- Closes the side of a drilling head where the power feed's clutch comes out, and keeps the feed's worm wheel in place.
- Datum: the wheel's mid-plane and axis; distances run outward.
- Housing: bore 52, open at a face at 26; round it a flat 74 across, with two M4 threads 31 either side of the wheel's axis, on a line parallel to the worm.
- Wheel: bronze, side face at 7, with a hub 34 across that reaches 11.5. Inward its hub ends at 9.9 and the housing's floor lies at 10; it needs about the same 0.1 play outward.
- Clutch: 33.95 across, turning and sliding 4 mm between 8.5 and 22, through the middle of this part.
- Worm: 22 across, its axis square to the wheel's and 32 away, in the mid-plane.
- A lever swings past outside; nothing may stand beyond 33.
- The wheel pushes outward with 540 N x (0.08 + 0.1) = about 100 N.
- Oil inside, coolant and chips outside. 300 a year.

About 100 N of thrust is little, and every working surface is round, so this is a light turning job. I take aluminium bar, drill it for its screws and paint only the flange's rim and outer face. A coat 0.05 mm thick would make the 51.95 spigot 52.05, too big for its bore.

The inner end stops at 7.1, which leaves the wheel its 0.1 mm of play outward. With the 0.1 mm inward, that is 0.2 mm of end play in all. That end is only 40 across. The worm comes within 32 - 11 = 21 mm of the wheel's axis and reaches 11 out from the mid-plane, so a full 52 mm spigot would foul it. From 13 outward the worm is past, and the spigot grows to 51.95 and centres the cover in the housing.

The hole is 34.1. The clutch turns in it with 0.15 mm to spare, too little for most chips.

The flange is 72 across and 6 thick, so it ends at 32, just inside the lever's path. Two M4 countersunk screws hold it. Their heads lie flush, because a cap head would stand in the lever's way.

The model, in CadQuery:

```python
"""Clutch cover."""

import cadquery as cq

RUN = 0.05  # play of a running fit, off the shaft

CLEAR = {4: 4.5}

FEED_GEARS_FACE, FEED_X = 14, -92
CLUTCH_FACE = -118

face = FEED_X - CLUTCH_FACE
start = FEED_GEARS_FACE / 2 + 0.1
hole = 34.1
d = 4

cover = (
    cq.Workplane("XZ")
    .polyline([
        (hole / 2, start),
        (40 / 2, start),
        (40 / 2, 13),
        ((52 - RUN) / 2, 13),
        ((52 - RUN) / 2, face),
        (72 / 2, face),
        (72 / 2, face + 6),
        (hole / 2, face + 6),
    ])
    .close()
    .revolve(360, (0, 0), (0, 1))
)

# Clearance holes for the countersunk screws
cover = (
    cover.faces(">Z")
    .workplane(origin=(0, 0, 0))
    .pushPoints([(0, 31), (0, -31)])
    .cskHole(CLEAR[d], 2 * 1.12 * d, 90)
)

result = cover
```
